The last gear before the wrist-tilt reducer on our heavy arm is yours. Heights count from the shoulder on the reducer's input shaft. The shaft is 35 mm in diameter, ends at 35.5, and has a parallel key 10 x 8 x 32 and an M10 thread in its end. For the first 6 mm the seat lies in a recess of the reducer, 61 mm across.

An idler with 68 teeth, module 2.5 and 20°, drives it from 175 mm away, with its teeth between 12 and 36. The cover leaves a radius of 120 mm round the shaft.

The reducer is 101 to 1 and gives 7250 N m at its peak, in both directions. Allow a fifth of the torque for losses. Grease lubrication; 200 a year.

At 175 mm and module 2.5 the pair has 140 teeth, which leaves 72 for this wheel and a tip diameter of 185 mm. With a fifth lost, the peak at the wheel is 7250 / (101 × 0.8) = 90 N m, a light load for a 24 mm face, but it reverses all day. So I use 16MnCr5: hobbed, case-hardened, and ground in the bore after hardening.

The key wants more length than the teeth do. A hub 56 mm across therefore runs on to 36 mm in all and enters the reducer's recess. The key then presses with 5.1 kN on 22 mm of straight flank, some 78 MPa.

The hub stands 0.5 mm proud of the shaft's end, so a washer under the M10 screw clamps the wheel against the shoulder. The keyway runs the full length and can be broached in one pass.

The part in CadQuery (millimetres):

```python
"""Tilt wheel. Its outer face is z = 0, 36 above the shaft's shoulder, and z runs down toward that shoulder."""

import math
import cadquery as cq

KEYS = {35: (10, 8, 5, 3.3), 22: (6, 6, 3.5, 2.8)}  # DIN 6885 by shaft: width, height, depth in the shaft and in the hub
INPUT_SHAFT = 35
GEARS_5 = (72, 68, 28)
MODULE_5 = 2.5
GEAR_5_WIDTH = 24
PRESSURE_ANGLE, BACKLASH = 20, 0.15
INPUT_HUB = (56, 36)  # diameter and length


def tip_radius(module, count):
    return module * (count / 2 + 1)


def tooth_gaps(module, count, width):
    """What the hob takes from a blank."""
    pitch, pressure = module * count / 2, math.radians(PRESSURE_ANGLE)
    base, root, out = pitch * math.cos(pressure), pitch - 1.25 * module, tip_radius(module, count) + 0.2

    def flank(r, way):
        roll = math.acos(min(base / r, 1))
        half = (math.pi * module / 2 + BACKLASH) / (2 * pitch) - (math.tan(pressure) - pressure) + (math.tan(roll) - roll)
        return r * math.cos(half), way * r * math.sin(half)

    foot = max(base, root + 0.22 * module)
    middle = (foot + out) / 2
    gap = (
        cq.Workplane("XY")
        .moveTo(*flank(foot, 1))
        .threePointArc(flank(middle, 1), flank(out, 1))
        .lineTo(out + 1, 0)
        .lineTo(*flank(out, -1))
        .threePointArc(flank(middle, -1), flank(foot, -1))
        .threePointArc((root - 0.05, 0), flank(foot, 1))
        .close()
        .extrude(width)
    )
    return cq.Workplane("XY").polarArray(0, 180 / count, 360, count).eachpoint(gap.val())


def keyed_wheel(module, count, width):
    """A wheel for a reducer's input shaft; its hub reaches into the reducer, and gives the key its length."""
    r, bore, (hub, long) = tip_radius(module, count), INPUT_SHAFT / 2, INPUT_HUB
    edge, tip, fillet = 0.5, 1, 0.8
    blank = (
        cq.Workplane("XZ")
        .moveTo(bore + edge, 0)
        .lineTo(r - tip, 0)
        .lineTo(r, tip)
        .lineTo(r, width - tip)
        .lineTo(r - tip, width)
        .lineTo(hub / 2 + fillet, width)
        .tangentArcPoint((-fillet, fillet))
        .lineTo(hub / 2, long - edge)
        .lineTo(hub / 2 - edge, long)
        .lineTo(bore + edge, long)
        .lineTo(bore, long - edge)
        .lineTo(bore, edge)
        .close()
        .revolve(360, (0, 0, 0), (0, 1, 0))
    )
    key_width, _, _, deep = KEYS[INPUT_SHAFT]
    keyway = cq.Workplane("XY").box(bore + deep, key_width, long, centered=(False, True, False))
    return blank.cut(keyway).cut(tooth_gaps(module, count, width))


result = keyed_wheel(MODULE_5, GEARS_5[0], GEAR_5_WIDTH)
```
